This is the fixed upper housing of a small floor-cleaning robot. It closes the chassis, holds the removable dust bin and carries the lid's hinges. Datum: the floor under the robot's centre, y forward, z up, in mm.

- Chassis: six seats at z 44, at (±36.7, 95.7), (±91.3, 46.5) and (±67.2, -77.4), reached by 2.6 screws from below.
- Rim: radius 125 at z 30.5, top at z 58. A bumper starts at y 20.5 and moves 3 back.
- Bin: 97 x 75 at z 12, sides at 1°, centred on y -0.5. Its cover is 101.3 x 79.3 at its lower edge, z 49.5. It lifts out upwards, gripped at its sides.
- Air duct: 51 wide, top at z 23.6. It runs in under the bin from the rear.
- Lid: 2 mm hinge pins along x at (±23, 110.5, 49). Its necks swing through the deck at x ±23.5. Its two magnets, at (±40, -88) with their faces at z 53, each need a steel screw head 0.6 below.
- Button: shield-shaped, about (0, 98), pressed down by 0.6. Its flange lies under the deck, top at z 50.6.
- Bumper guides: seats at (±62, 75.5, 46.25). Behind each, a spring 5 across and 13 long pushes forward from (±62, 51, 44.5).
- Wheels: keep x 88 to 102 free, 47 long about y -10. The drive modules beside them offer support at z 34.7.
- Load: 100 N from above. Indoors, dusty.
- 200,000 a year.

So many seats, guides and rooms in one piece, 200,000 times a year, call for injection moulding. ABS gives a stiff, good-looking housing. The rim is 2 mm thick, flares by 10° and rolls over a 10 mm shoulder.

The bin stands in a well moulded in one with the deck. Its 1.8 mm walls lean by 3° against the bin's 1°, so the gap opens upwards from 0.7 mm and the bin finds its way in. The room gained at the top takes the bin's cover, which stands out further and keeps 0.5 mm. A pocket at each side lets fingers reach it.

A box of walls surrounds each wheel, and its inner wall stands on the drive module. That wall is 1.2 mm thick at its foot and about 49 mm long, so 100 N gives 100 / (1.2 x 49) = 1.7 MPa.

Screw bosses are 5.5 mm across with 2.1 mm pilots. The hinge pins' holes lie across the mould's opening direction, so they need two slides. All else draws up or down.

The model, in CadQuery:

```python
"""Upper shell."""

import cadquery as cq
from math import cos, hypot, radians, sin, tan

SIDES = (-1, 1)  # left, right
WALL, THIN, RIB = 2, 1.6, 1.2
DRAFT, CORE_DRAFT = 1, 0.7
BOSS = 5.5
PILOT = 2.1
HEAD_H = 2.15
PIN_TIGHT = 1.98
BODY_R, TOP_Z, SKIRT_Z = 125, 58, 30.5
FLARE, SHOULDER_R, HEM = 10, 10, 1.5
OPENING_R = 109.4
SKIRT_END_Y = 17
EDGE_R = 0.8  # rounds the rim's edges along the lid and at the bumper's gaps
LID_Z = TOP_Z - WALL
HINGE_Y = 110.5
HINGE_Z = 49
NECK_X = 23.5
NECK_T = 4
NECK_R = 12
NECK_W = 7
KNUCKLE_R = 2.5
NECK_BROAD, NECK_BROAD_END, HEEL_Z = 8, 7.5, 51.8  # the neck is broad from the lid to 7.5 short of its pin
ROOT_AT = (26.5, 71.5)
ROOT_SIZE = (17, 46)
ROOT_Z = 54.6
ROOT_SLOPE = 70
MAGNET_AT, MAGNET_D, MAGNET_H, MAGNET_GAP = (40, -88), 8, 3, 0.6  # 2 N each; a foam pad on the bin pushes the lid up with 3 N, so that 2.5 N at the hood open it
STRIKER_Z = LID_Z - MAGNET_H - MAGNET_GAP - HEAD_H  # seat of the steel screw that a magnet pulls on
BUTTON_Y = 98
SHIELD_FRONT, SHIELD_FRONT_R, SHIELD_FLANK_AT, SHIELD_FLANK_R = 11, 48, (11, 9.5), 26
SHIELD_CORNER_R, SHIELD_TIP_R = 5.5, 9
COLLAR_Z = 51
DECK_TOP, DECK_R, LIP_Z = 55.5, 110.5, 46.5
DECK_Z = DECK_TOP - WALL
GRIP_Y, GRIP_W, GRIP_L, GRIP_Z = -101, 42, 12, 47.5
POST_R, POST_ANGLES, POST_Z = 102.5, (69, 27, -49), 44  # the six closing screws
WELL_Z, WELL_WALL, WELL_DRAFT, WELL_PLAY = 10.2, 1.8, 3, 0.6
FINGER_X, FINGER_Y, FINGER_W, FINGER_Z = 66, -2, 26, 39
SLIDE_PLAY = 0.25
ARM_X = 62
ARM_W = 16
ARM_Y = 64
ARM_Z = 43
ARM_TOP = 46
KEEPER_Y = 75.5
KEEPER_D = 7
SPIGOT_D = 4.8
SPIGOT_H = 0.8
SPRING_D = 5
SPRING_FITTED = 13
SPRING_Z = (ARM_Z + ARM_TOP) / 2
PIN_L = 12
WHEEL_X = 95
WHEEL_Y = -10
WHEEL_R = 22.5
WHEEL_W = 12
MODULE_X = 67.5
CASE_R = 12.2
CASE_H = 18.4
ARCH_X, ARCH_L, ARCH_Z = (MODULE_X + CASE_H + THIN / 2, WHEEL_X + WHEEL_W / 2 + 2.5), 2 * WHEEL_R + 4.4, WHEEL_R + CASE_R  # the walls round a wheel, and where they meet
FAN_Z = 22
DUCT_W = 45
BIN_Y = -0.5
BIN_W = 97
BIN_L = 75
BIN_R = 6
POSTS = [(side * POST_R * cos(radians(a)), POST_R * sin(radians(a))) for a in POST_ANGLES for side in SIDES]


def lean(height, angle=DRAFT):
    return abs(height) * tan(radians(angle))


def block(x, y, root, tip, w, l, r=0, angle=DRAFT):
    """A drafted pad, rib or pocket that is w by l at its tip, with corners r."""
    more = lean(tip - root, angle)
    way = 1 if tip > root else -1
    outline = cq.Workplane(cq.Plane((x, y, root), (way, 0, 0), (0, 0, way)))
    if not r:
        outline = outline.rect(w + 2 * more, l + 2 * more)
    elif 2 * r < min(w, l):
        outline = outline.placeSketch(cq.Sketch().rect(w + 2 * more, l + 2 * more).vertices().fillet(r + more))
    else:
        outline = outline.slot2D(max(w, l) + 2 * more, min(w, l) + 2 * more, 0 if w > l else 90)
    return outline.extrude(abs(tip - root), taper=angle)


def post(x, y, root, tip, d, angle=CORE_DRAFT):
    """A drafted boss or cored hole that is d across at its tip."""
    radii = [d / 2 + lean(tip - root, angle), d / 2]
    r1, r2 = radii if tip > root else radii[::-1]
    return cq.Workplane(obj=cq.Solid.makeCone(r1, r2, abs(tip - root), cq.Vector(x, y, min(root, tip)), cq.Vector(0, 0, 1)))


def bore(x, y, z0, z1, d):
    return cq.Workplane("XY", origin=(x, y, min(z0, z1))).circle(d / 2).extrude(abs(z1 - z0))


def taper(x, y, root, tip, d):
    """A drafted journal or bore that is d across at its middle."""
    return post(x, y, root, tip, d - lean(tip - root, CORE_DRAFT))


def pilot(x, y, mouth, end, d=PILOT):
    """A cored hole with its lead-in chamfer: a short seat is straight, a deep one drafted."""
    hole = taper(x, y, mouth, end, d) if abs(end - mouth) > 3.5 else bore(x, y, mouth, end, d)
    return hole.union(post(x, y, mouth, mouth + (0.5 if end > mouth else -0.5), d - 0.3, 45))


def turned(points, rounds=()):
    """A profile of (r, z) revolved about z; rounds are (corner's number, radius)."""
    profile = cq.Sketch().polygon([*points, points[0]])
    for corner, radius in rounds:
        profile = profile.vertices(cq.selectors.NearestToPointSelector((*points[corner], 0))).fillet(radius).reset()
    return cq.Workplane("XZ").placeSketch(profile).revolve(360, (0, 0, 0), (0, 1, 0))


def rim_body(inset, foot=SKIRT_Z):
    """The flared, round-shouldered drum of shell and bumper, inset from its outer face."""
    r, top = BODY_R - inset, TOP_Z - inset
    corner = r - lean(top - SKIRT_Z - HEM, FLARE)
    return turned([(0, foot), (r, foot), (r, SKIRT_Z + HEM), (corner, top), (0, top)], [(3, SHOULDER_R - inset)])


def behind_skirt_end():
    return block(0, SKIRT_END_Y - 100 - lean(40, CORE_DRAFT), SKIRT_Z - 5, SKIRT_Z + 35, 300, 200, angle=CORE_DRAFT)


def rim_edges(rim, end_y):
    """The outer edges of a rim: round its opening, and down its two ends."""
    skin = rim_body(0).shells().val()

    def wanted(edge):
        at = edge.positionAt(0.5)
        if at.z <= SKIRT_Z + 0.1 or (abs(at.y - end_y) >= 1 and hypot(at.x, at.y) >= OPENING_R + 0.5):
            return False
        return skin.distance(cq.Vertex.makeVertex(at.x, at.y, at.z)) < 0.01

    return rim.edges().filter(wanted)


def shield(more=0):
    """The button's outline about its stem, larger all round by more."""
    outline = cq.Sketch().push([(0, SHIELD_FRONT - SHIELD_FRONT_R)]).circle(SHIELD_FRONT_R + more)
    for side in SIDES:
        flank = cq.Location((side * SHIELD_FLANK_AT[0], SHIELD_FLANK_AT[1], 0), (0, 0, 1), 90 - 90 * side)
        outline = outline.push([flank]).circle(SHIELD_FLANK_R + more, mode="i")
    outline = outline.reset().vertices("not <Y").fillet(SHIELD_CORNER_R + more)
    return outline.reset().vertices("<Y").fillet(SHIELD_TIP_R + more).reset()


def button_shaft(more, root, tip):
    end = shield(more - lean(tip - root, CORE_DRAFT)).moved(cq.Location((0, 0, tip - root)))
    return cq.Workplane("XY", origin=(0, BUTTON_Y, root)).placeSketch(shield(more), end).loft(ruled=True)


def neck_root(side, root, tip, more=0):
    """The gentle pad that spreads a neck's load into the lid, larger all round by more."""
    w, l = (size + 2 * more for size in ROOT_SIZE)
    return block(side * ROOT_AT[0], ROOT_AT[1], root, tip, w, l, w / 2, ROOT_SLOPE)


def well_body(more, root, tip):
    """The bin well's room, larger all round by more."""
    more += WELL_PLAY + lean(tip - WELL_Z, WELL_DRAFT) * (1 if tip > WELL_Z else -1)
    return block(0, BIN_Y, root, tip, BIN_W + 2 * more, BIN_L + 2 * more, BIN_R + more, WELL_DRAFT)


def well_notch():
    return block(0, BIN_Y - BIN_L / 2 - 1, WELL_Z - 3, FAN_Z + THIN + 0.4, DUCT_W + 7.6, 8, angle=3)


def deck_notches():
    """Ways for the lid's necks."""
    rear, broad = HINGE_Y - NECK_R - NECK_W - 0.8, NECK_R + NECK_W - NECK_BROAD_END + 1.3
    return [block(side * (NECK_X + (w - NECK_T) / 2), rear + l / 2, DECK_TOP + 1, LIP_Z, w + 0.4, l, angle=CORE_DRAFT) for side in SIDES for w, l in ((NECK_T, 25), (NECK_BROAD, broad))]


def flange_gap():
    """Breaks the deck's front edge where the button's flange passes."""
    return block(0, HINGE_Y - 1, LIP_Z - 1, COLLAR_Z, 31, 12)


# the rear half's rim and skirt
skirt = (
    rim_body(0)
    .cut(rim_body(WALL))
    .union(turned([(OPENING_R - 1, DECK_Z), (OPENING_R + WALL, DECK_Z), (OPENING_R + WALL + 0.1, LID_Z + 0.5), (OPENING_R - 1, LID_Z + 0.5)]))
    .cut(post(0, 0, TOP_Z + 1, DECK_TOP, 2 * OPENING_R, 3))
    .intersect(behind_skirt_end())
)
skirt = rim_edges(skirt, SKIRT_END_Y).fillet(EDGE_R)

# the deck's front edge, turned down under the bumper
deck_edge = turned([(DECK_R - WALL - 1, DECK_Z), (DECK_R - WALL, DECK_Z), (DECK_R - WALL + 0.15, LIP_Z), (DECK_R + 0.15, LIP_Z), (DECK_R, DECK_TOP), (DECK_R - WALL - 1, DECK_TOP)]).cut(behind_skirt_end())
shell = skirt.union(deck_edge).union(bore(0, 0, DECK_Z, DECK_TOP, 2 * (DECK_R - WALL)))

# finger pocket under the lid's hood
shell = shell.union(block(0, GRIP_Y, DECK_Z, GRIP_Z - THIN, GRIP_W + 2 * THIN, GRIP_L + 2 * THIN, GRIP_L / 2 + THIN, 3))
shell = shell.cut(block(0, GRIP_Y, DECK_TOP, GRIP_Z, GRIP_W, GRIP_L, GRIP_L / 2, 3))

# bin well with two finger cut-outs
finger_l = FINGER_X - BIN_W / 2 + 8
shell = shell.union(well_body(WELL_WALL, DECK_Z, WELL_Z))
for side in SIDES:
    shell = shell.union(block(side * (FINGER_X - finger_l / 2), FINGER_Y, DECK_Z, FINGER_Z - WELL_WALL, finger_l + 2 * WELL_WALL, FINGER_W + 2 * WELL_WALL, 5 + WELL_WALL, 2))
shell = shell.cut(well_body(0, DECK_TOP + 1, WELL_Z)).cut(well_notch())
for side in SIDES:
    shell = shell.cut(block(side * (FINGER_X - finger_l / 2), FINGER_Y, DECK_TOP + 1, FINGER_Z, finger_l, FINGER_W, 5, 2))

# wheel arches, which stand on the wheel modules and back them
for side in SIDES:
    x, w = side * sum(ARCH_X) / 2, ARCH_X[1] - ARCH_X[0]
    shell = shell.union(block(x, WHEEL_Y, DECK_Z, ARCH_Z, w + RIB, ARCH_L + RIB, 1.5, CORE_DRAFT))
    shell = shell.cut(block(x, WHEEL_Y, ARCH_Z, DECK_Z, w - RIB - 0.5, ARCH_L - RIB - 0.5, 0.5, CORE_DRAFT))
    for dy in (-16, 0):
        shell = shell.union(block(side * (ARCH_X[0] - 4), WHEEL_Y + dy, DECK_Z, ARCH_Z, 8, RIB, angle=CORE_DRAFT))

# hollows for the lid's pads, and ribs from the seats of its heels to its pins
for side in SIDES:
    shell = shell.union(neck_root(side, DECK_Z, HEEL_Z, 0.6))
    ribs = block(side * (NECK_X + NECK_BROAD + 1.2), POSTS[0][1], DECK_Z, LIP_Z, 4, RIB, angle=CORE_DRAFT)
    for dx in (-NECK_T / 2 - 1.1, NECK_BROAD - NECK_T / 2 + 1.1):
        ribs = ribs.union(block(side * (NECK_X + dx), HINGE_Y - 20, DECK_Z, LIP_Z, THIN, 40, angle=CORE_DRAFT))
    shell = shell.union(ribs.intersect(bore(0, 0, LIP_Z, DECK_Z, 2 * DECK_R - WALL)))
    shell = shell.cut(neck_root(side, DECK_TOP + 0.1, ROOT_Z - 0.4, 0.3))

# button collar and hinge lugs
shell = shell.union(button_shaft(1.9, DECK_TOP, COLLAR_Z))
shell = shell.cut(button_shaft(0.35, COLLAR_Z, DECK_TOP + 1)).cut(flange_gap())
for side in SIDES:
    lug = (
        cq.Workplane("YZ", origin=(side * NECK_X, HINGE_Y, HINGE_Z))
        .moveTo(0, KNUCKLE_R)
        .lineTo(-6, KNUCKLE_R)
        .lineTo(-6, -KNUCKLE_R)
        .lineTo(KNUCKLE_R + 0.05, -KNUCKLE_R)
        .lineTo(KNUCKLE_R, 0)
        .threePointArc((KNUCKLE_R * cos(radians(45)), KNUCKLE_R * sin(radians(45))), (0, KNUCKLE_R))
        .close()
        .extrude(PIN_L, both=True)
        .intersect(block(side * (NECK_X - 0.5), HINGE_Y, LIP_Z, DECK_Z, PIN_L - 0.2, 20))
        .cut(bore(0, 0, LIP_Z, DECK_Z, 2 * DECK_R - WALL))
    )
    shell = shell.union(lug)
for side in SIDES:
    shell = shell.cut(cq.Workplane("YZ", origin=(side * NECK_X, HINGE_Y, HINGE_Z)).circle(PIN_TIGHT / 2).extrude((PIN_L + 2) / 2, both=True))

# bumper guides and spring pockets
guide_z, pocket_y = ARM_TOP + SLIDE_PLAY, ARM_Y - SPRING_FITTED
for side in SIDES:
    x = side * ARM_X
    shell = shell.union(post(x, KEEPER_Y, DECK_Z, guide_z, KEEPER_D + 0.4)).union(block(x, KEEPER_Y - 1, DECK_Z, guide_z, RIB, 19))
    for dy in (-6, 6):
        shell = shell.union(block(x, KEEPER_Y + dy, DECK_Z, guide_z, ARM_W, RIB))
    shell = shell.union(block(x, pocket_y - 0.9, DECK_Z, SPRING_Z - 3, SPRING_D + 3.6, THIN))
    for dx in SIDES:
        shell = shell.union(block(x + dx * (SPRING_D / 2 + 1.1), pocket_y + 3, DECK_Z, SPRING_Z - 3, RIB, 8))
    shell = shell.union(block(x, pocket_y + 3, DECK_Z, SPRING_Z + SPRING_D / 2 + 0.2, RIB, 8))
    shell = shell.cut(post(x, KEEPER_Y, guide_z, guide_z + SPIGOT_H + 0.2, SPIGOT_D + 0.05, 3))
    shell = shell.cut(pilot(x, KEEPER_Y, guide_z + SPIGOT_H + 0.2, DECK_Z + 0.5))

# bosses of the closing screws and of the magnets' striker screws
for x, y in POSTS:
    shell = shell.union(post(x, y, DECK_Z, POST_Z, BOSS))
for x, y in POSTS:
    shell = shell.cut(pilot(x, y, POST_Z, DECK_Z))
for side in SIDES:
    x, y = side * MAGNET_AT[0], MAGNET_AT[1]
    shell = shell.union(post(x, y, DECK_Z, STRIKER_Z - THIN, MAGNET_D + 4 + 2 * THIN))
    shell = shell.union(post(x, y, STRIKER_Z - THIN, STRIKER_Z - 10, BOSS))
    shell = shell.cut(post(x, y, DECK_TOP, STRIKER_Z, MAGNET_D + 4)).cut(pilot(x, y, STRIKER_Z, STRIKER_Z - 8.7))
for notch in deck_notches():
    shell = shell.cut(notch)

result = shell
```
